A toy car's electronics lie in a cabin with four upright side walls. This lid closes the cabin, and its owner pulls it off by hand for service.
- Datum: the car's middle, x to the rear, y sideways.
- The walls are 3 mm thick, with inner faces at y = ±33 and ±46.
- Each wall ends in four upright tabs, 3 mm high, at x = −22.5 to −10, −0.5 to 8.7, 18 to 27.3 and 36.7 to 49. The walls' ends slope, so the outermost two figures hold at the tabs' tops; at their feet the end tabs reach x = −27.5 and 50.7.
- The lid lies between the tabs, flush with their tops, and may stand out at most 1 mm beyond the outer walls.
- It carries an accessory of 0.2 kg (2 N) at its middle.
- It must stay on while driving, yet come off without tools.
- Dry rooms; 10,000 a year.

Sixteen tabs meet this lid, and if all of them were tight it would be hard to pull off. So only the inner walls grip: their eight slots are 0.1 mm narrower than the tabs' thickness. The outer walls' tabs stand in open notches with 0.1 mm of play at each end, which only finger with them.

The plate is 3 mm plywood, laser-cut, so it ends flush with the 3 mm tabs and the slots have square corners. It measures 71.5 × 99 mm. Its ends match the tops of the walls' end tabs, whose sloping ends run out through the open ends of the slots, and its fingers stand 0.5 mm proud of the outer walls.

Strength is no issue. With 2 N in the middle of the 66 mm between the inner walls, the bending moment is 2 × 66 / 4 = 33 N mm. The section of 71.5 × 3² / 6 = 107 mm³ then sees about 0.3 MPa.

The model, in build123d:

```python
"""Roof."""

from build123d import *

T = 3  # plywood
FIT = 0.1  # slots are so much smaller than their tabs; T and the kerf are set to each batch of sheet
WALL_Y = (33, 43.5)
CABIN_Y = (WALL_Y[0], 46)
ROOF_X, ROOF_HALF = (-22.5, 49), 49.5
ROOF_TABS = [(ROOF_X[0], -10), (-0.5, 8.7), (18, 27.3), (36.7, ROOF_X[1])]


def both(span):
    """A span and its mirror image."""
    return [(-span[1], -span[0]), span]


def ply(start):
    """The span that a sheet fills."""
    return (start, start + T)


def tight(span):
    return (min(span) + FIT / 2, max(span) - FIT / 2)


def block(xs, ys, mode=Mode.ADD):
    with Locations((sum(xs) / 2, sum(ys) / 2)):
        return Rectangle(abs(xs[1] - xs[0]), abs(ys[1] - ys[0]), mode=mode)


def notch(xs, ys):
    return block(xs, ys, Mode.SUBTRACT)


with BuildPart() as roof:
    with BuildSketch():
        block(ROOF_X, (-ROOF_HALF, ROOF_HALF))
        for xs in ROOF_TABS:
            for ys in both(tight(ply(CABIN_Y[0]))):
                notch([x if x in ROOF_X else snug for x, snug in zip(xs, tight(xs))], ys)
            for ys in both((CABIN_Y[1], ROOF_HALF)):  # the outer walls only finger in between
                notch((xs[0] - 0.1, xs[1] + 0.1), ys)
    extrude(amount=T)

result = roof.part
```
